- Carries and centres the spinner behind a pusher propeller, and spreads the clamping force of the propeller's screws.
- Datum: the rear face of the propeller hub, 56 mm across; lengths run aft. The hub's bore is 10.1 mm across and open for 20 mm from this face.
- Six M5 cap screws on a 34 mm circle go through this part and the hub into the crankshaft. Their heads are 8.5 mm across.
- The spinner is a light cone, 98 mm across outside. Its mouth has a straight bore of 92.3 mm, 5 mm deep.
- One M5 x 16 screw on the axis holds the cone. The cone's inner seat for it lies 19.2 mm aft of its mouth and is 14 mm across.
- 7,000 rpm, 7 N m peak, vibration from a two-cylinder engine.
- Quantity: 40 a year.

At 7,000 rpm the cone must run true, so the faces and diameters that locate it should be turned. I make the part from one slug of aluminium 6061 in two set-ups, post included; a separate post would add a joint on the axis.

The disc is 98 mm across and 3 mm thick at its rim, level with the cone. A 92 mm step, 2 mm high, centres the cone's bore with 0.15 mm all round. Under the screw heads the plate is thus 5 mm thick.

The 14 mm post ends 22 mm from the hub, which is 0.2 mm short of the cone's seat. The screw therefore pulls the mouth onto the rim first, and the cone can't rattle. The M5 thread is 14 mm deep. Six 5.5 mm holes take the propeller's screws, whose heads stay almost 6 mm clear of the post.

A turned spigot on the front face, 10 mm across and 4 mm long, goes into the hub's bore and centres the plate. Without it, the play round the M5 screws would let the plate sit 0.25 mm off the axis, and the cone 0.4 mm, which is too much at 7,000 rpm. The hub on the crankshaft's 10 mm stub and the spigot in the hub can each sit 0.05 mm off, and the cone 0.15 mm on its step, so the cone is at most 0.25 mm off the axis. For this the spigot and the step must share one axis, so a grooving tool cuts the step behind the rim in the spigot's set-up.

CAD program (FreeCAD, mm):

```python
"""Spinner plate."""

import math

import FreeCAD as App
import Part
from FreeCAD import Vector

SPINNER_D, SPINNER_PLATE, PUSHER_BOLTS = 98, 5, 34
SPINNER_POST = (14, 22)  # diameter and height of the post that takes the spinner's screw
SPINNER_STEP = (92, 2)  # the register in the cone's mouth
SPINNER_SPIGOT = (10, 4)  # centres the plate in the hub's bore; turned in one set-up with the step

plate = Part.makeCylinder(SPINNER_D / 2, SPINNER_PLATE - SPINNER_STEP[1])
plate = plate.multiFuse([
    Part.makeCylinder(SPINNER_STEP[0] / 2, SPINNER_PLATE),
    Part.makeCylinder(SPINNER_POST[0] / 2, SPINNER_POST[1]),
    Part.makeCylinder(SPINNER_SPIGOT[0] / 2, SPINNER_SPIGOT[1], Vector(0, 0, -SPINNER_SPIGOT[1])),
]).removeSplitter()

bottom = -SPINNER_SPIGOT[1] - 1
through = SPINNER_POST[1] + 1 - bottom
for i in range(6):
    a = math.radians(60 * i)
    pos = Vector(PUSHER_BOLTS / 2 * math.cos(a), PUSHER_BOLTS / 2 * math.sin(a), bottom)
    plate = plate.cut(Part.makeCylinder(2.75, through, pos))
plate = plate.cut(Part.makeCylinder(2.1, through, Vector(0, 0, bottom)))
plate = plate.cut(Part.makeCylinder(2.5, 14, Vector(0, 0, SPINNER_POST[1] - 14)))  # M5

result = plate
Part.show(result)
```
